Design the output half of the carrier in a robot joint reducer: it turns the driven link with up to 11,025 Nm, takes 8,820 Nm of tilt, and must join a rear half at depth 96, counted from its own face. The link needs a 125 H7 pilot, fifteen M12 threads on a 240 mm circle in three groups of five at 12 degrees, and a 16 mm dowel at radius 91. Behind the face come a seal running on 285 mm (depth 8 to 24), a 120 mm seal (7 to 19), a main bearing of 240 mm bore (26 to 54), a central 85 mm bearing cup from 24, and three 62 mm crank bearing cups from 27, on an 81 mm radius. Two orbiting discs fill depth 54 to 94; midway between the cranks they leave three free spaces, from radius 49.5 to 116.5 and 85 mm across at the widest, narrowing inwards. The inside runs in grease; the yearly need is 600.

Torque has to reach the rear half through the discs, so three pillars grow out of the plate as one piece. Each fills its space nearly completely, from radius 51 to 115, with 3 mm fillets at the root. From solid, a 48 kg billet would leave about 20 kg; I have it sand-cast in G42CrMo4, quenched and tempered.

Each pillar end takes two M16 screws and a 1:50 taper pin. The threads start 13 mm down, which gives the screws more length to stretch. The pins, at 70 mm radius, can carry the rear half's 5.5 kNm alone.

The M12 groups sit in line with the pillars. Their threads are 18 deep, and the drill points end at about 23, short of the main bearing at 26. The crank bores are 61.965 mm for a press fit. They are ground together with the rear half's, taper holes first, so that each crank's two bearings line up. Two small M6 ports in the face vent the unit while it is filled.

The part in FreeCAD (millimetres):

```python
"""Output carrier."""

import math
import FreeCAD as App
import Part
from FreeCAD import Vector

BREAK = 0.5  # usual chamfer of a turned edge
LEAD = 1  # lead-in of seats and bores
MOUTH = 0.3  # chamfer of drilled holes
CORNER = -0.5
M5 = {30: 0.015, 60: 0.02, 240: 0.035}  # over size of a bearing's seat on a shaft
N7 = 0.035  # under size of a bore that a bearing is pressed into
DRILL_POINT = 140
COARSE = {6: (1, 5), 8: (1.25, 6.8), 10: (1.5, 8.5), 12: (1.75, 10.2), 16: (2, 14)}  # ISO metric thread: pitch, tap drill
NOSE = 8
FACE_D = 285
PILOT_D, PILOT_DEPTH = 125, 6  # H7, locates the driven link
OUTPUT_M, OUTPUT_DEPTH, OUTPUT_CIRCLE, OUTPUT_PITCH, OUTPUT_GROUP = 12, 18, 240, 12, 5
FACE_DOWEL_D, FACE_DOWEL_DEPTH, FACE_DOWEL_R, FACE_DOWEL_ANGLE = 16, 20, 91, 180  # H7, for an ISO 8734 dowel
PORT_M, PORT_DEPTH, PORT_CIRCLE, PORT_ANGLES = 6, 12, 150, (34, 214)  # vents while the unit is filled from the cover
PORT_SEAT_D = 12
PORT_SEAT = 7.5
OUTER_SEAL_W = 16
INPUT_SEAL_OD, INPUT_SEAL_W, INPUT_SEAL_FRONT = 120, 12, 7
SEAL_BACK = NOSE + OUTER_SEAL_W
DISC_ROOM = 20
MIDDLE = 74  # where the two discs meet
DISCS_FRONT, DISCS_BACK = MIDDLE - DISC_ROOM, MIDDLE + DISC_ROOM
WASHER_T = 2
ROOM_FRONT, ROOM_BACK = DISCS_FRONT - WASHER_T, DISCS_BACK + WASHER_T  # between the carrier halves
MODULE = 1.5
SUN_TEETH = 36
PLANET_TEETH = 72
CRANKS, CRANK_R = 3, MODULE * (SUN_TEETH + PLANET_TEETH) / 2
CRANK_ANGLES = [k * 360 / CRANKS for k in range(CRANKS)]
PILLAR_ANGLES = [a + 180 / CRANKS for a in CRANK_ANGLES]
MAIN_BORE = 240
MAIN_W = 28
MAIN_FRONT = DISCS_FRONT - MAIN_W
MAIN_SEAT_D = MAIN_BORE + M5[MAIN_BORE]
SHOULDER_D = 260
CRANK_BEARING = dict(bore=30, od=62, width=25, cone=25, cup=19.5, roller=7.5, rollers=16, angle=14, lean=12)  # 33206
INPUT_BEARING = dict(bore=60, od=85, width=17, cone=17, cup=14, roller=5.5, rollers=32, angle=12.5, lean=11.6)  # 32912
CRANK_BORE = CRANK_BEARING["od"] - N7
CENTRE_BORE = INPUT_BEARING["od"]
FRONT_CENTRE_BORE = CENTRE_BORE - N7  # the central cup is pressed in
CRANK_CUP_FRONT = ROOM_FRONT - CRANK_BEARING["width"]
CRANK_RELIEF_D, CRANK_RELIEF_FLOOR = 54, 24
INPUT_CUP_FRONT = 24
HUB_PASSAGE_D = 78
PILLAR_IN, PILLAR_OUT, PILLAR_SPREAD, PILLAR_ROUND, PILLAR_ROOT = 66, 100, 15, 15, 3  # centres of the rounded corners
TIE_M = 16
TIE_DEPTH = 41
TIE_R = 98
TIE_SPREAD = 13
TIE_HOLE = 17.5
TIE_FREE = 13
TIE_ANGLES = [a + side * TIE_SPREAD for a in PILLAR_ANGLES for side in (-1, 1)]
TAPER_D = 16
TAPER = 1 / 50
TAPER_R, TAPER_FRONT, TAPER_DRIVEN = 70, 70, 1  # each is driven this far past first touch; alone they carry the rear half's share of the peak torque
TAPER_END, TAPER_DRILL, TAPER_FLOOR = TAPER_FRONT - 2, 15.5, TAPER_FRONT - 6  # where the taper of the hole ends, and the drilled room under it
OUTPUT_ANGLES = [a + (k - OUTPUT_GROUP // 2) * OUTPUT_PITCH for a in PILLAR_ANGLES for k in range(OUTPUT_GROUP)]
OUTPUT_CARRIER = [
    (PILOT_D, 0, LEAD), (FACE_D, 0, LEAD), (FACE_D, SEAL_BACK, BREAK), (SHOULDER_D, SEAL_BACK, CORNER), (SHOULDER_D, MAIN_FRONT, BREAK),
    (MAIN_SEAT_D, MAIN_FRONT, CORNER), (MAIN_SEAT_D, ROOM_FRONT, LEAD), (FRONT_CENTRE_BORE, ROOM_FRONT, LEAD), (FRONT_CENTRE_BORE, INPUT_CUP_FRONT, CORNER),
    (HUB_PASSAGE_D, INPUT_CUP_FRONT, BREAK), (HUB_PASSAGE_D, INPUT_SEAL_FRONT + INPUT_SEAL_W, BREAK), (INPUT_SEAL_OD, INPUT_SEAL_FRONT + INPUT_SEAL_W, CORNER),
    (INPUT_SEAL_OD, PILOT_DEPTH, BREAK), (PILOT_D, PILOT_DEPTH, CORNER)]

ORIGIN, AXIS_X, AXIS_Z = Vector(0, 0, 0), Vector(1, 0, 0), Vector(0, 0, 1)


def polar(radius, angle):
    return radius * math.cos(math.radians(angle)), radius * math.sin(math.radians(angle))


def around(radius, angles, z=0):
    return [Vector(*polar(radius, a), z) for a in angles]


def half_section(corners):
    """The face to revolve about z, with its chamfers and radii."""
    points = [Vector(d / 2, 0, z) for d, z, *_ in corners]
    sizes = [corner[2] if len(corner) == 3 else 0 for corner in corners]
    edges = []
    for k, (p, edge) in enumerate(zip(points, sizes)):
        before, after = points[k - 1], points[(k + 1) % len(points)]
        back, ahead = (before - p).normalize(), (after - p).normalize()
        start, end = p + back * abs(edge), p + ahead * abs(edge)
        edges.append(Part.LineSegment(before - back * abs(sizes[k - 1]), start).toShape())
        if edge > 0:
            edges.append(Part.LineSegment(start, end).toShape())
        elif edge < 0:  # these corners are all square
            middle = p + (back + ahead) * (-edge * (1 - math.sqrt(0.5)))
            edges.append(Part.Arc(start, middle, end).toShape())
    return Part.Face(Part.Wire(edges))


def drilled_depth(size, depth):
    """A blind thread is drilled two pitches deeper than it is tapped."""
    return depth + math.ceil(2 * COARSE[size][0] - 0.5)


def hole(steps, mouth=0, point=False):
    """A hole's room, from its mouth along +z: steps of (diameter, depth), a chamfer at the mouth, and a drill's point."""
    corners, z = [(0, 0), (steps[0][0] + 2 * mouth, 0)] if mouth else [(0, 0)], mouth
    for d, depth in steps:
        corners += [(d, z), (d, depth)]
        z = depth
    tip = steps[-1][0] / 2 / math.tan(math.radians(DRILL_POINT / 2)) if point else 0
    return half_section([*corners, (0, z + tip)]).revolve(ORIGIN, AXIS_Z, 360)


def tapped_hole(size, depth):
    return hole([(size, depth), (COARSE[size][1], drilled_depth(size, depth))], MOUTH, point=True)


def dowel_hole(d, depth):
    return hole([(d, depth), (d - 0.5, depth + 2)], BREAK, point=True)


def taper_bore(z):
    """Diameter of a taper pin's hole at that depth."""
    return TAPER_D + TAPER * (z - TAPER_FRONT - TAPER_DRIVEN)


def taper_hole(front, back):
    """The part of a taper pin's hole between two depths, with a lead-in at the back."""
    section = half_section([(0, front), (taper_bore(front), front), (taper_bore(back - BREAK), back - BREAK), (taper_bore(back) + 2 * BREAK, back), (0, back)])
    return section.revolve(ORIGIN, AXIS_Z, 360)


def from_behind(room):
    return room.rotated(ORIGIN, AXIS_X, 180)


def copies(room, places):
    return [room.translated(p) for p in places]


def pillar_outlines(rounding):
    """The three shield-shaped pillars or, with a larger rounding, the discs' windows round them."""
    left, right = around(PILLAR_OUT, (PILLAR_SPREAD, -PILLAR_SPREAD))
    inner, outer = Vector(PILLAR_IN, 0, 0), Vector(PILLAR_OUT, 0, 0)
    outline = Part.Wire([
        Part.LineSegment(left, inner).toShape(),
        Part.LineSegment(inner, right).toShape(),
        Part.Arc(right, outer, left).toShape()])
    shield = Part.Face(outline).makeOffset2D(rounding)
    return [shield.rotated(ORIGIN, AXIS_Z, a) for a in PILLAR_ANGLES]


carrier = half_section(OUTPUT_CARRIER).revolve(ORIGIN, AXIS_Z, 360)
pillars = [
    outline.translated(Vector(0, 0, ROOM_FRONT)).extrude(Vector(0, 0, ROOM_BACK - ROOM_FRONT))
    for outline in pillar_outlines(PILLAR_ROUND)]
carrier = carrier.fuse(pillars).removeSplitter()
roots = [e for e in carrier.Edges if abs(e.CenterOfMass.z - ROOM_FRONT) < 0.01 and len(e.Vertexes) == 2]
carrier = carrier.makeFillet(PILLAR_ROOT, roots)

holes = copies(
    from_behind(hole([(CRANK_BORE, ROOM_FRONT - CRANK_CUP_FRONT), (CRANK_RELIEF_D, ROOM_FRONT - CRANK_RELIEF_FLOOR)], BREAK)),
    around(CRANK_R, CRANK_ANGLES, ROOM_FRONT))
holes += copies(
    from_behind(hole([(TIE_HOLE, TIE_FREE), (TIE_M, TIE_DEPTH), (COARSE[TIE_M][1], drilled_depth(TIE_M, TIE_DEPTH))], MOUTH, point=True)),
    around(TIE_R, TIE_ANGLES, ROOM_BACK))
holes += copies(taper_hole(TAPER_END, ROOM_BACK), around(TAPER_R, PILLAR_ANGLES))
holes += copies(
    from_behind(hole([(TAPER_DRILL, TAPER_END - TAPER_FLOOR)], point=True)),
    around(TAPER_R, PILLAR_ANGLES, TAPER_END))
holes += copies(tapped_hole(OUTPUT_M, OUTPUT_DEPTH), around(OUTPUT_CIRCLE / 2, OUTPUT_ANGLES))
holes += copies(dowel_hole(FACE_DOWEL_D, FACE_DOWEL_DEPTH), around(FACE_DOWEL_R, [FACE_DOWEL_ANGLE]))
holes += copies(
    hole([(PORT_SEAT_D, PORT_SEAT), (PORT_M, PORT_SEAT + PORT_DEPTH), (COARSE[PORT_M][1], ROOM_FRONT)]),
    around(PORT_CIRCLE / 2, PORT_ANGLES))

result = carrier.cut(holes).removeSplitter()
Part.show(result)
```
